- Job: fills the space between a ladder socket's steel face plate and the boat's transom, and houses the ladder's foot.
- Datum: top centre of the joint with the plate.
- Face plate: 63.5 wide, 95 mm high. M8 or 5/16 in bolts at 22.25 mm either side, 12.5 and 82.5 mm down.
- Foot: 31 wide, 17 thick, 90 mm long. It drops in from above, its front 0.3 mm behind the joint.
- Lock pin: 7.9 mm, crosswise, 31 mm down and 6.3 mm behind the joint. It carries a snap ring 8.8 mm across that enters the hole. The pin must bear on the foot only.
- The plate must stand 4.5 degrees nearer plumb than the transom, whose top overhangs.
- Supplied with M8 washers, 15 mm across, and nuts at the back; the installer seals round each bolt.
- Load: 6 kN from the foot's heel toward the transom, plus bolt clamping.
- Salt water and sand must drain out.
- 2,000 a year; no money for a mould.

The block works in compression, between bolts, heel and hull, so it is solid. I mill it from PA6-GF30 plate, which doesn't corrode; sections this thick would mould with voids, and there is no tool anyway.

It is 29 mm thick at the top and 36.5 mm at the bottom, which gives the 4.5 degrees. The pocket is 32 x 17.6 mm, so the foot has 0.5 mm of play on each side and 0.6 mm in depth. It runs out through the bottom, so water and sand fall through. Its mouth flares by 2 mm a side to lead the foot in. Near the heel about 18 mm of solid material is left behind it.

The pin's hole is 9.2 mm: it clears the snap ring and leaves the pin to bear on the foot. The bolt holes are 8.7 mm. Behind them, flat seats of 15.5 mm, about 2 mm deep at their upper edge, take the washers, and hold sealant on the boat. The pin's hole is drilled in a jig.

The part in FreeCAD (millimetres):

```python
"""Spacer block. Solid, so that it bears the bolts and the foot's heel, and lies on the transom all round each bolt. The pocket drains through its open bottom."""

from math import radians, tan

import FreeCAD as App
import Part
from FreeCAD import Vector

FOOT_W = 15.5  # half the foot's width
FOOT_T = 17
FOOT_PLAY = 0.3
SIDE_PLAY = 0.5
PLATE_W = 63.5
PLATE_H = 95
BOLT_DX, BOLT_DY, BOLT_HOLE = 44.5, 70, 8.7  # for M8 or 5/16-18 transom bolts with heads up to 6 high
BLOCK_T, WEDGE = 29, 4.5  # at the top; degrees
FLARE, FLARE_L = 2, 4  # the pocket's mouth
SEAT_D = 15.5
SEAT_SINK = 2
PIN_BACK = 6.3
PIN_DROP = 31
PIN_HOLE = 9.2
POCKET_W, POCKET_T = 2 * (FOOT_W + SIDE_PLAY), FOOT_T + 2 * FOOT_PLAY
BOLTS = [(x * BOLT_DX / 2, (y * BOLT_DY - PLATE_H) / 2) for y in (1, -1) for x in (-1, 1)]
DOWN = Vector(0, 0, -1)


def flared(width):
    """The mouth of a slot that opens at y = 0."""
    points = [
        Vector(-width / 2 - FLARE, 0, 0),
        Vector(-width / 2, -FLARE_L, 0),
        Vector(width / 2, -FLARE_L, 0),
        Vector(width / 2 + FLARE, 0, 0),
    ]
    return Part.Face(Part.makePolygon(points + points[:1]))


def seat_depth(y):
    """From the block's front to the flat under a washer."""
    return round(BLOCK_T - (y + SEAT_D / 2) * tan(radians(WEDGE)) - SEAT_SINK, 1)


profile = [
    Vector(-PLATE_W / 2, 0, 0),
    Vector(-PLATE_W / 2, -PLATE_H, 0),
    Vector(-PLATE_W / 2, -PLATE_H, -BLOCK_T - PLATE_H * tan(radians(WEDGE))),
    Vector(-PLATE_W / 2, 0, -BLOCK_T),
]
block = Part.Face(Part.makePolygon(profile + profile[:1])).extrude(Vector(PLATE_W, 0, 0))

pocket = Part.makeBox(POCKET_W, PLATE_H, POCKET_T, Vector(-POCKET_W / 2, -PLATE_H, -POCKET_T))
pocket = pocket.fuse(flared(POCKET_W).extrude(DOWN * POCKET_T)).removeSplitter()
block = block.cut(pocket)

for x, y in BOLTS:
    block = block.cut(Part.makeCylinder(BOLT_HOLE / 2, 2 * BLOCK_T, Vector(x, y, 0), DOWN))
for x, y in BOLTS:  # on the boat these seats hold the sealant
    block = block.cut(Part.makeCylinder(SEAT_D / 2, BLOCK_T, Vector(x, y, -seat_depth(y)), DOWN))

pin_hole = Part.makeCylinder(PIN_HOLE / 2, 2 * PLATE_W, Vector(-PLATE_W, -PIN_DROP, -PIN_BACK), Vector(1, 0, 0))

result = block.cut(pin_hole).removeSplitter()
Part.show(result)
```
